A quadcopter's receiver antenna is held at the tail by two of these, 15.4 mm apart, and should give way in a crash instead of snapping. 20,000 a year.

The antenna's body weighs 1.5 g and is 20.8 mm long, with a round-ended section of 6 x 3.2 mm. It runs across the craft.

Each holder sits on a soft plastic horn, 4.4 mm wide, with a flat face 6.8 mm long. Take that face's middle as datum. The antenna's centre lies 3.5 mm above it, and the section's long side is turned 10° from the face. In the face is a pocket, leaning 18° from square, the opposite way to the antenna's turn: 2.2 mm wide, 3.4 mm long and 6.4 mm deep. At 4 mm down it widens by 0.6 mm at both ends of its length, and from 4.5 mm it narrows to a length of 2.4 mm at the bottom.

Fitting is by hand, without glue, and the antenna must be replaceable.

Silicone stretches over the antenna, holds it by friction and springs back after a crash. It is pressed in a mould that parts in the middle of the loop's width.

The loop is a 9.8 mm disc, 5 mm wide, cut flat where it lies on the horn. Its opening is 5.7 x 2.9 mm, 0.3 mm tighter than the antenna each way. At least 1.8 mm of silicone remains around it.

A tang 6 mm long plugs into the pocket. It is 2 x 3.7 mm, its length again 0.3 mm oversize, and its 0.6 mm barbs catch behind the pocket's step at 4 mm. Below them it tapers, so that it finds its way in. Unsqueezed, it ends 0.4 mm short of the pocket's bottom. It is 0.2 mm thinner than the pocket, for silicone keeps its volume: a tang 2.5 mm thick, oversize that way too, has 57 mm³, which don't go into the pocket's 50 mm³, and the loop stands about 1 mm off the horn. At 2 mm its 46 mm³ fit and the flat seats, while its barbs and its oversize length of 3.7 mm hold it. The outer rims are rounded at 0.35 mm.

CAD program (FreeCAD, mm):

```python
"""Antenna loop."""

import math
import FreeCAD as App
import Part
from FreeCAD import Vector

GRIP = 0.3  # by which the opening is smaller than the antenna, and the tang broader than its pocket
TANG_PLAY = 0.2  # by which the tang is thinner than its pocket, for silicone keeps its volume
ANTENNA_LEAN = 34
HORN_TIP = (-77.2, 31.3)
HORN_TOP = (-73, 36.6)
TANG, TANG_BARB = (2.2, 3.4, 6), (0.6, 2)  # width, breadth and length; its barbs' height and length
LOOP_AT, LOOP_D, LOOP_W = (-77.9, 36.1), 9.8, 5
DIPOLE_BODY = (20.8, 6, 3.2)
DIPOLE_LEAN = 28


def whole(half):
    """A symmetric outline from the corners of its right half."""
    return [*half, *[(-x, y) for x, y in reversed(half) if x]]


LEAN = Vector(0, -math.sin(math.radians(ANTENNA_LEAN)), math.cos(math.radians(ANTENNA_LEAN)))
HORN_MID = (Vector(0, *HORN_TIP) + Vector(0, *HORN_TOP)) * 0.5


def tang(x, more, less, depth):
    """An antenna loop's barbed tang, or its pocket in a horn."""
    (width, breadth, length), (barb, run) = TANG, TANG_BARB
    half = (breadth + more) / 2
    outline = whole([(half - 0.5, -depth), (half + barb, run - length - 0.5), (half + barb, run - length), (half, run - length), (half, 0.8)])
    start = HORN_MID + Vector(x - (width - less) / 2, 0, 0)
    across = LEAN.cross(Vector(1, 0, 0))
    points = [start + across * u + LEAN * v for u, v in outline]
    return Part.Face(Part.makePolygon([*points, points[0]])).extrude(Vector(width - less, 0, 0))


def slot(middle, length, width, angle):
    """The outline of a slot in the YZ plane, by its overall length and its width."""
    angle = math.radians(angle)
    along = Vector(0, math.cos(angle), math.sin(angle))
    side = Vector(0, -math.sin(angle), math.cos(angle)) * (width / 2)
    reach = along * ((length - width) / 2)
    a, b = middle + reach, middle - reach
    return Part.Wire([
        Part.LineSegment(b - side, a - side).toShape(),
        Part.Arc(a - side, middle + along * (length / 2), a + side).toShape(),
        Part.LineSegment(a + side, b + side).toShape(),
        Part.Arc(b + side, middle - along * (length / 2), b - side).toShape(),
    ])


def make_antenna_loop():
    """x = 0 is its middle; y and z are the craft's, in which the middle of the horn's face is HORN_MID."""
    side = Vector(-LOOP_W / 2, 0, 0)
    tip, top, middle = (Vector(0, *p) + side for p in (HORN_TIP, HORN_TOP, LOOP_AT))
    along = (top - tip).normalize()
    foot = tip + along * (middle - tip).dot(along)
    away = middle - foot
    reach = along * math.sqrt((LOOP_D / 2) ** 2 - away.Length ** 2)
    far = middle + away * (LOOP_D / 2 / away.Length)
    outline = Part.Wire([
        Part.Arc(foot + reach, far, foot - reach).toShape(),
        Part.LineSegment(foot - reach, foot + reach).toShape(),  # the flat that lies on the horn
    ])
    opening = slot(middle, DIPOLE_BODY[1] - GRIP, DIPOLE_BODY[2] - GRIP, 90 - DIPOLE_LEAN)
    width = Vector(LOOP_W, 0, 0)
    loop = Part.Face(outline).extrude(width).cut(Part.Face(opening).extrude(width))
    rims = [e for e in loop.Edges if isinstance(e.Curve, Part.Circle) and e.Curve.Radius > LOOP_D / 2 - 0.1]
    loop = loop.makeFillet(0.35, rims)
    return loop.fuse(tang(0, GRIP, TANG_PLAY, TANG[2])).removeSplitter()


result = make_antenna_loop()
Part.show(result)
```
